- Each side of a welding robot's wrist has a toothed belt drive that needs covering. The same part should fit both sides.
- Mating face: flat, 300 × 88 mm with fully round ends. Datum at its centre. M4 threads, 10 mm deep, at (±143, 0), (0, ±37) and (±78, ±37). A gasket 0.8 mm thick lies between.
- Inside, pulleys 55 mm across rise 14.5 mm from the face. One is centred at x = −106, the other at +74 on one side of the wrist and at −1 on the other. A motor's tail, 38 mm across and 12 mm high, takes the remaining place.
- The cover should rise no more than 25 mm, since the wrist works between fixtures and clamps, and nothing on it should catch a cable.
- Hot spatter, dust and knocks.
- Needed: 800 a year.

Spatter and knocks speak against a thin plastic shell, and 800 a year is few for a die-casting tool. The cover is therefore sand cast in A356, with walls of about 4 mm, then faced, drilled, tumbled and painted.

It is 20 mm high. The hollow is 16 mm deep, which with the gasket leaves 2.3 mm over the pulleys. The outline follows the mating face, and a 9 mm radius round the top lets cables slide off.

Outline and screw pattern are symmetrical about both centre lines, and the hollow is open from end to end. One pattern thus serves both sides, wherever the second pulley stands.

The eight screws pass through posts that grow from the roof and merge with the wall. The posts keep at least 3.5 mm from the pulleys. Each is spot-faced 12 mm above the joint, so an M4 head sits 4 mm below the top, and the screw clamps solid metal instead of bending the roof.

The model, in CadQuery:

```python
"""Belt cover."""

import cadquery as cq

STOCK = 4  # depth cleared off the faces of castings; the cover's rim is cast 3 mm proud
DRAFT = 1.5
CLEAR = {2: 2.4, 3: 3.4, 4: 4.5, 5: 5.5, 6: 6.6, 8: 9, 10: 11, 12: 13.5, 16: 18}  # ISO 273 medium, but M16 half a millimetre wider
CHEEK_R = 44
COVER_RUN, COVER_H, COVER_WALL, COVER_EDGE, COVER_SCREW_R, COVER_SEAT = 212, 20, 4, 9, 37, 12
COVER_SCREWS = [(-COVER_RUN / 2 - COVER_SCREW_R, 0), (COVER_RUN / 2 + COVER_SCREW_R, 0), *((x, way * COVER_SCREW_R) for x in (-78, 0, 78) for way in (1, -1))]


def drafted(z, r, height, edge):
    """A prism that narrows by the pattern's draft as it leaves z, with its top edge rounded."""
    return (
        cq.Workplane("XY", origin=(0, 0, z))
        .moveTo(-COVER_RUN / 2, -r)
        .line(COVER_RUN, 0)
        .tangentArcPoint((r, r))
        .tangentArcPoint((-r, r))
        .line(-COVER_RUN, 0)
        .tangentArcPoint((-r, -r))
        .tangentArcPoint((r, -r))
        .close()
        .extrude(height, taper=DRAFT)
        .faces(">Z")
        .edges()
        .fillet(edge)
    )


def cover_skin():
    return drafted(1 - STOCK, CHEEK_R, COVER_H + STOCK - 1, COVER_EDGE)


def cover_rooms():
    r = CHEEK_R - COVER_WALL - 0.5
    hollow = drafted(-STOCK, r, COVER_H - COVER_WALL + STOCK, COVER_EDGE - COVER_WALL)
    post = cq.Solid.makeCone(10.5 / 2, 12 / 2, COVER_H + 2)
    posts = (
        cq.Workplane("XY", origin=(0, 0, -STOCK - 1))
        .pushPoints(COVER_SCREWS)
        .eachpoint(lambda loc: post.moved(loc), True)
    )
    return hollow.cut(posts)


rim = cq.Workplane("XY", origin=(0, 0, -STOCK)).box(
    COVER_RUN + 2 * CHEEK_R + 12, 2 * CHEEK_R + 12, STOCK, centered=(True, True, False)
)

cover = (
    cover_skin()
    .cut(cover_rooms())
    .cut(rim)
    .faces(">Z")
    .workplane(origin=(0, 0, COVER_H))
    .pushPoints(COVER_SCREWS)
    .cboreHole(CLEAR[4], 8, COVER_H - COVER_SEAT)
)

result = cover
```
